A lifter's rope tackle needs wheels for a 5 mm steel wire rope that pulls with 353 N, turns through up to 180° on each wheel at no more than 0.5 m/s, and leads in up to 4° askew. Each wheel runs on one sealed ball bearing, 42 mm outside and 12 mm wide, and the rope's centre line must lie on a 100 mm circle in the bearing's mid-plane; neighbouring wheels stand at 16 mm centres on the same axle, and fixed rope guards begin at 56.5 mm radius. The tackle is enclosed but dusty, and 480 wheels a year are needed.

A half turn of rope loads the wheel with 2 × 353 = 706 N, and presses on the groove with about 353 / (50 × 5) = 1.4 MPa. Acetal carries that, spares the rope and needs no grease to catch dust. It is turned from rod, with groove and bearing seat cut in one chucking so that they run true.

The groove's bottom has a 3 mm radius, for a 5 mm rope. Its flanks open at 20° a side, so a rope that comes in 4° askew doesn't rub on the edge. The outside is Ø110, 1.5 mm inside the guards, so a slack rope can't slip between. A width of 15 mm leaves 1 mm to the next wheel.

The bearing is pressed in past a Ø41.4 barb into a Ø41.9 seat, against a Ø38 lip. It is held both ways without a ring or screw.

The model, in FreeCAD:

```python
"""Sheave."""

import math
import FreeCAD as App
import Part
from FreeCAD import Vector

LEAD_IN = 0.5
ROPE_D = 5
SHEAVE_PITCH_D, SHEAVE_D, SHEAVE_LIP, SHEAVE_LIP_D, SHEAVE_BARB, GROOVE_FLARE = 100, 110, 1.5, 38, 0.3, 20
BALL_6004 = (20, 27, 42, 12)


def polar(radius, angle):
    return radius * math.cos(math.radians(angle)), radius * math.sin(math.radians(angle))


def chamfered(outline):
    """Corners (diameter, z) of a turned outline; a third number chamfers that corner."""
    points = []
    for before, corner, after in zip(outline[-1:] + outline[:-1], outline, outline[1:] + outline[:1]):
        if len(corner) == 2:
            points.append(corner)
            continue
        for other in (before, after):
            share = corner[2] / math.hypot((other[0] - corner[0]) / 2, other[1] - corner[1])
            points.append((corner[0] + (other[0] - corner[0]) * share, corner[1] + (other[1] - corner[1]) * share))
    return points


def half_section(outline):
    """The face that is revolved about z into a turned outline."""
    points = [Vector(d / 2, 0, z) for d, z in chamfered(outline)]
    return Part.Face(Part.makePolygon(points + points[:1]))


SHEAVE_SEAT, SHEAVE_MOUTH, ROPE_GROOVE = BALL_6004[2] - 0.1, BALL_6004[2] - 2 * SHEAVE_BARB, ROPE_D + 1
SHEAVE_TOP, SHEAVE_MIDDLE = BALL_6004[3] + SHEAVE_LIP, BALL_6004[3] / 2
SHEAVE_OUTLINE = [(SHEAVE_MOUTH, -SHEAVE_LIP, 0.8), (SHEAVE_D, -SHEAVE_LIP, LEAD_IN), (SHEAVE_D, SHEAVE_TOP), (SHEAVE_LIP_D, SHEAVE_TOP),
                  (SHEAVE_LIP_D, BALL_6004[3]), (SHEAVE_SEAT, BALL_6004[3]), (SHEAVE_SEAT, 0), (SHEAVE_MOUTH, 0)]


def groove_section():
    """A round bottom for the rope, with flanks that run out past the rim."""
    centre = (SHEAVE_PITCH_D - ROPE_D + ROPE_GROOVE) / 2
    x, z = polar(ROPE_GROOVE / 2, 90 + GROOVE_FLARE)
    run, rise = polar(2 * ROPE_GROOVE, GROOVE_FLARE)
    upper = Vector(centre + x, 0, SHEAVE_MIDDLE + z)
    lower = Vector(centre + x, 0, SHEAVE_MIDDLE - z)
    upper_end = upper + Vector(run, 0, rise)
    lower_end = lower + Vector(run, 0, -rise)
    bottom = Part.Arc(upper, Vector(centre - ROPE_GROOVE / 2, 0, SHEAVE_MIDDLE), lower)
    return Part.Face(Part.Wire([
        bottom.toShape(),
        Part.LineSegment(lower, lower_end).toShape(),
        Part.LineSegment(lower_end, upper_end).toShape(),
        Part.LineSegment(upper_end, upper).toShape(),
    ]))


def make_sheave():
    """Its bearing stands on z = 0, pressed in past a barb and against a lip. The groove flares, as the rope leads in up to 4 degrees askew."""
    sheave = half_section(SHEAVE_OUTLINE).revolve(Vector(0, 0, 0), Vector(0, 0, 1), 360)
    groove = groove_section().revolve(Vector(0, 0, 0), Vector(0, 0, 1), 360)
    return sheave.cut(groove)


result = make_sheave()
Part.show(result)
```
